In the wheel drive of a small cleaning robot, this double gear passes torque from the second reduction to the axle. Heights are from its lower face.

- Driven by: 12 teeth, module 0.6, profile shift +0.3, at 13.2 mm centres, present from -0.7 to 2.7 mm.
- Drives: 38 teeth, module 0.8, shift -0.3, at 20 mm centres, from 3.4 to 8.0 mm. Its disc overlaps this gear's larger wheel.
- Pressure angle 20 degrees; the overall step-down at these two meshes is 8.4 to 1.
- Runs on a fixed 2 mm steel pin. A boss 4.8 mm across rises 1.38 mm round the pin from below; a lid lies at 8.6 mm.
- Axle torque is 0.15 N m running and 0.5 N m stalled; the axle turns at 92 rpm.
- Greased once at most.
- 200,000 a year.

The centres fix the teeth: 32 of module 0.6 below and 12 of module 0.8 above. Acetal runs on steel with little or no grease, and moulding gives both sets of teeth in one shot, in line with each other.

A 12-tooth gear is undercut at 20 degrees unless it is shifted by about 0.3, so the small one has +0.3 and the large one -0.3 to match their partners.

Stalled, this gear carries 0.5 / 3.17 = 0.158 N m. At the small teeth that is 33 N over 4.6 mm of contact, about 30 MPa at the root, roughly half of acetal's yield.

The large wheel is 2.5 mm wide, which leaves 0.9 mm under the axle gear's disc. The small teeth run up to 8.45 mm, just short of the lid. A recess 5.3 mm across and 1.5 mm deep takes the boss, and the bore is 2.15 mm. A ring groove 0.9 mm deep in the lower face, just outside the small teeth, thins the large wheel's disc to 1.6 mm there. It doesn't thin the middle, which stays about 3 mm thick from the bore to the roots of the small teeth.

The part in CadQuery (millimetres):

```python
"""Third gear."""

from math import acos, cos, degrees, radians, sin, tan
import cadquery as cq


def polar(r, angle, centre=(0, 0)):
    return centre[0] + r * cos(radians(angle)), centre[1] + r * sin(radians(angle))


FINE = 0.6
COARSE = 0.8
PINION = 12
CLUSTER = 32
SHIFT = 0.3
BACKLASH = 0.07
FACE = 2.5
LEVEL = 3.2
FIRST_LEVEL = 2.2
GEAR_PIN = 2
HUB_RECESS = 1.5
CASE_H = 17.2


def turned(*points):
    """A section of (radius, height) points, turned about Z."""
    return cq.Workplane("XZ").polyline(points).close().revolve(360, (0, 0), (0, 1))


def bore(d, mouth, end, lead=0.3):
    """A hole with a lead-in chamfer at its mouth."""
    way = 1 if end > mouth else -1
    return turned((0, mouth), (d / 2 + lead, mouth), (d / 2, mouth + way * lead), (d / 2, end), (0, end))


def teeth(module, count, shift, z=0):
    """The outline of a spur gear at height z, with a tooth on +X."""
    pitch_r = module * count / 2
    base, tip, root = pitch_r * cos(radians(20)), pitch_r + module * (1 + shift), pitch_r - module * (1.25 - shift)
    involute = lambda r: degrees(tan(acos(base / r)) - acos(base / r))
    at_pitch = 90 / count + degrees((module * shift * tan(radians(20)) - BACKLASH / 2) / pitch_r)
    half = lambda r: at_pitch + involute(pitch_r) - involute(max(r, base))
    flank = (root, (max(root, base) + tip) / 2, tip)
    outline = cq.Workplane("XY", origin=(0, 0, z)).moveTo(*polar(root, -half(root)))
    for k in range(count):
        turn = 360 * k / count
        rise, fall = [polar(r, turn - half(r)) for r in flank], [polar(r, turn + half(r)) for r in flank[::-1]]
        outline = outline.threePointArc(*rise[1:]).lineTo(*fall[0]).threePointArc(*fall[1:])
        if k < count - 1:
            outline = outline.lineTo(*polar(root, turn + 360 / count - half(root)))
    return outline.close()


GEAR_LEVELS = [FIRST_LEVEL + k * LEVEL for k in range(3)]


def cluster_gear(module, height):
    return (
        teeth(FINE, CLUSTER, -SHIFT)
        .extrude(FACE)
        .union(teeth(module, PINION, SHIFT, FACE).extrude(height - FACE))
        .cut(turned((5.9, 0), (7.2, 0), (7.1, 0.9), (6, 0.9)))
        .cut(cq.Workplane("XY").circle(5.3 / 2).extrude(HUB_RECESS))
        .cut(bore(GEAR_PIN + 0.15, HUB_RECESS, height))
    )


def make_third_gear():
    return cluster_gear(COARSE, CASE_H - 0.15 - GEAR_LEVELS[2])


result = make_third_gear()
```
